Under a sewing machine's bed, a rocking 12 mm shaft has to push the feed bar to and fro, and we need the arm that joins them. The shaft is hardened, ground and plain, without flats. The bar's pivot lies 41 mm straight above the shaft's axis and moves up to 2.4 mm each way, as often as 3,000 times a minute. The bar turns on a shoulder screw whose M5 thread, 6 mm long, goes into the arm. Cloth drag and inertia together load that pivot with up to 80 N. Along the shaft there are 10.2 mm between the feed bar's face and the next bush. The arm's angle on the shaft is set at assembly, from below. The place is oily and full of lint. Make it for 400 machines a year.

The angle has to be set at assembly, so the arm clamps to the plain shaft instead of being pinned. The torque is 80 N × 41 mm = 3.3 N·m. One M6 set screw at about 3 kN, with friction of 0.15 at its tip and at the bore opposite, holds 2 × 0.15 × 3000 × 6 mm = 5.4 N·m. It enters from below, opposite the arm, where a key reaches it. The hub's radius of 12 mm gives the screw 6 mm of thread.

A flat shape is enough, so I cut it from C45 plate ground to 10 mm, then ream the bore and tap the holes in a jig. That thickness fills the room beside the bush with 0.2 mm to spare, which is less than plate varies as rolled. The arm tapers from 11 to 7 mm radius round the M5 hole. Next to the hub, bending makes under 5 N/mm², so the arm is chosen for stiffness.

The part in CadQuery (millimetres):

```python
"""Feed rocker. The origin is on the shaft's axis, at the feed bar's side; y points up and z along the shaft.

FEED_SHAFT and ROCKER_PIN count back from the needle and up from the bed's top.
"""

from math import acos, cos, sin
import cadquery as cq

SHAFT = 12
LEVER = 10
FEED_SHAFT = (57, -61)
ROCKER_PIN = (57, -20)
HOLDS = 5  # tap

hub = 12
screw = 6
root, tip = 11, 7  # radii of the arm's round eyes
reach = ROCKER_PIN[1] - FEED_SHAFT[1]

# Round eyes, joined by tangents
lean = acos((root - tip) / reach)
x, y = sin(lean), cos(lean)
arm = (
    cq.Workplane("XY")
    .moveTo(root * x, root * y)
    .lineTo(tip * x, reach + tip * y)
    .threePointArc((0, reach + tip), (-tip * x, reach + tip * y))
    .lineTo(-root * x, root * y)
    .close()
    .extrude(LEVER)
)

# A hub with a set screw, and an arm to the end
blank = cq.Workplane("XY").circle(hub).extrude(LEVER).union(arm)

# A set screw's hole, from the hub's rim into the bore
grub = (
    cq.Workplane("XZ", origin=(0, -hub, LEVER / 2))
    .circle(screw / 2)
    .extrude(-(hub - SHAFT / 2 + screw / 2))
)

result = (
    blank
    .cut(cq.Workplane("XY").circle(SHAFT / 2).extrude(LEVER))
    .cut(cq.Workplane("XY").center(0, reach).circle(HOLDS / 2).extrude(LEVER))
    .cut(grub)
)
```
